A stop button hangs under the side bar of a remote-controlled field machine. Branches and a careless grip must not press it, yet a bystander must reach it at once. Design its guard.

- The bar is a steel tube of 34 mm diameter, lying level.
- The button sits on the bar's underside, is 18 mm across and reaches 37 mm below the bar's axis.
- A rubber hand grip begins 72 mm to one side of the button's centre.
- A finger must reach the button from front or rear.
- Mud must fall out.
- The guard sees knocks from vines and posts but has no working load.
- Outdoor use; 200 a year.

An open hoop serves both demands, but not fully: a branch that rises across it or slides along the bar meets the wire first, while a finger goes in from front or rear. A branch that comes level from there meets the button first, which stands 6 mm proud of the wire, but it pushes across the button's stroke. A twig that springs up inside the hoop, or a hand closed round the bar between the legs, can still press the button; the machine then stops, which is the safe side, but as drawn the guard misses the first demand. Two bows of the same wire, 40 mm long, must be welded to the bar, their centres 15 mm before and behind the button's. They reach 43 mm below the bar's axis, 6 mm lower than the button, so a closed hand rests on them, while the 24 mm between them let a fingertip up. The hoop must then hang 6 mm deeper, to keep the finger's way in under them 21 mm high. A thin twig can still spring up between the bows. A sheet cup would hold mud and hide the button.

I bend it from 6 mm S235 wire, which needs only standard bending tools at this volume, and weld both ends to the bar's underside. Hoop and bar are then painted against rust.

The legs stand 104 mm apart, centred on the button, which leaves 40 mm of free width on each side of it. The leg next to the grip stays 17 mm clear of the rubber.

The bottom comes to a shallow point, with the wire's centre about 61 mm below the bar's axis, so some 21 mm stays open under the button for a fingertip. The slopes shed branches to the sides. All three bends have the same 14 mm radius, so one former makes them.

The part in CadQuery (millimetres):

```python
"""Button guard. x runs along the bar, with the button at x = 390 and the grip toward +x; z is up from the bar's axis."""

import cadquery as cq

BAR_D = 34
BAIL_X, BAIL_DROP, BAIL_WIRE, BAIL_BEND = (338, 442), 50, 6, 14
BAIL = [(BAIL_X[0], 0, -BAR_D / 2), (BAIL_X[0], 0, 8 - BAIL_DROP), (sum(BAIL_X) / 2, 0, -BAIL_DROP - 12), (BAIL_X[1], 0, 8 - BAIL_DROP), (BAIL_X[1], 0, -BAR_D / 2)]
points = BAIL
radius = BAIL_BEND
d = BAIL_WIRE

path = cq.Wire.makePolygon([cq.Vector(*p) for p in points]).fillet(radius)

rod = (
    cq.Workplane(cq.Plane(origin=points[0], xDir=(1, 0, 0), normal=(0, 0, -1)))
    .circle(d / 2)
    .sweep(path)
)

result = rod
```
